- A tie point for cables and hoses inside a wafer grinder. Up to three bundles cross it side by side, 25 mm from centre to centre, and each is tied down separately.
- Ties are up to 5 mm wide and must go on and come off from the bundles' side.
- It stands on mild steel that is not yet painted: closed frame tubes, cabinet walls and a drip tray that must stay watertight. None of these may be pierced.
- The narrowest seat is the face of an 80 mm tube, flat over its middle 65 mm. The bundles run along that tube.
- Some hang from a ceiling. A bundle weighs up to about 1 kg a metre and is held every 250 mm, so each lane carries 1 × 0.25 × 9.81 = 2.5 N, plus the pull of tying.
- Cable jackets lie directly on it.
- 22 in each machine, 550 a year.

Closed tubes and a watertight tray can't have slots of their own, so the slots are lifted off the surface. The bridge is a channel of 2 mm sheet, 36 mm along the cables, 86 mm across them and 14 mm high. It leaves 12 mm underneath for a tie to turn and come back up.

Each lane has two slots of 6 × 4 mm, 14 mm apart, which pass a 5 mm tie. At the 25 mm pitch, 7 mm of metal remains between the slots of neighbouring lanes, and 9 mm outside the last ones.

Across an 80 mm tube it overhangs by 3 mm at each end. Its two legs are welded where they meet the 65 mm flat. Three lanes weigh only 7.5 N, so that is ample.

DC01 welds readily to these steel parts and is painted with them afterwards. The blanks are laser-cut, given two bends and tumbled, because a burr would cut into the jackets. At 550 a year this needs no press tool.

The model, in OpenSCAD:

```openscad
// Lacing bridge.

$fn = 96;

SHEET = 2;  // the inside bend radius equals the thickness
TAPPED_PLATE = 4;
TIE_SLOT = [6, 4];
TIE_SPAN = 14;
BRIDGE = [36, 86, 14];
BRIDGE_PITCH = 25;
eps = 0.01;

length = BRIDGE[0];
width = BRIDGE[1];
height = BRIDGE[2];

// A rectangle from y = base up to y = h, with its top corners rounded.
module arch(w, h, r, base = 0) {
    hull() {
        translate([-w / 2, base]) square([w, h - r - base]);
        for (side = [-1, 1])
            translate([side * (w / 2 - r), h - r]) circle(r);
    }
}

// A sheet channel, open downwards, along Y.
module folded() {
    rotate([90, 0, 0])
        linear_extrude(width, center = true)
            difference() {
                arch(length, height, 2 * SHEET);
                arch(length - 2 * SHEET, height - SHEET, SHEET, -eps);
            }
}

// The pair of slots that a cable tie passes.
module tie_slots() {
    for (side = [-1, 1])
        translate([-TIE_SLOT[0] / 2, side * TIE_SPAN / 2 - TIE_SLOT[1] / 2, -TAPPED_PLATE])
            cube([TIE_SLOT[0], TIE_SLOT[1], TAPPED_PLATE + eps]);
}

difference() {
    folded();
    for (k = [-1, 0, 1])
        translate([0, BRIDGE_PITCH * k, height]) tie_slots();
}
```
